- A robot carries a cart on its flat deck, and an upright pin keeps the cart from sliding. This part guides that pin and limits its stroke.
- Datum: pin axis at the deck's top; y along travel, mm.
- Pin: 39.9 across, slides vertically, pushed up by a 34 N spring. A cross pin, 8 x 50, runs through its slot along y, 10 above the deck, and has to be held here.
- Deck: M6 screws come up at x ±30 and reach 8 above it.
- The cart pushes the pin level with up to 490 N, as high as 50 above the deck.
- Room with a cart on: its socket hangs down to 24 above the deck, and a cross beam begins 30 behind the axis.
- 150 a year, indoor use.

Height and depth are set by the lifted cart. I make the foot 20 high, 4 under the socket, and 52 deep, so that 4 stays free to the cross beam.

It is a block of S235, 76 x 52, laser-cut from 20 mm plate. The 40 bore is finished on the mill, because the pin runs in it with only 0.1 of play, and a small lead-in helps the pin enter.

The bore leaves walls of 6 in front and behind. One 8 mm hole crosses both at mid-height, and the cross pin sits 5 deep in each.

A push of 490 N at 50 tips the foot about its edge, 26 from the screws: 490 x 50/26 = 940 N, or 470 N for each M6. The blind threads are 11 deep, more than the 8 the screws reach, so the top stays closed.

The model, in CadQuery:

```python
"""Tow pin foot."""

from math import radians, tan
import cadquery as cq

TOW_D = 40
TOW_FOOT = (76, 52, 20)
TOW_SCREW_X = 30
CROSS_PIN_D = 8
CROSS_PIN_Z = 10
PITCH = {3: 0.5, 4: 0.7, 5: 0.8, 6: 1, 8: 1.25, 10: 1.5, 12: 1.75}


def blind_thread(size, depth):
    """Tapped so deep, and drilled two pitches further."""
    core, floor = round((size - PITCH[size]) * 20) / 40, depth + 2 * PITCH[size]
    return (
        cq.Workplane("XZ")
        .polyline([
            (0, 0),
            (size / 2, 0),
            (size / 2, depth),
            (core, depth),
            (core, floor),
            (0, floor + core * tan(radians(31))),
        ])
        .close()
        .revolve(360, (0, 0), (0, 1))
    )


def make_tow_foot():
    """Guides the tow pin, and holds its cross pin."""
    w, d, h = TOW_FOOT
    foot = (
        cq.Workplane("XY")
        .box(w, d, h, centered=(True, True, False))
        .edges("|Z")
        .fillet(3)
        .cut(cq.Workplane("XY").circle(TOW_D / 2).extrude(h))
        .faces(">Z")
        .edges(cq.selectors.RadiusNthSelector(-1))
        .chamfer(0.5)
    )
    cross_pin = (
        cq.Workplane("XZ", origin=(0, 0, CROSS_PIN_Z))
        .circle(CROSS_PIN_D / 2)
        .extrude(d / 2, both=True)
    )
    foot = foot.cut(cross_pin)
    thread = blind_thread(6, 11)
    for x in (-TOW_SCREW_X, TOW_SCREW_X):
        foot = foot.cut(thread.translate((x, 0, 0)))
    return foot


result = make_tow_foot()
```
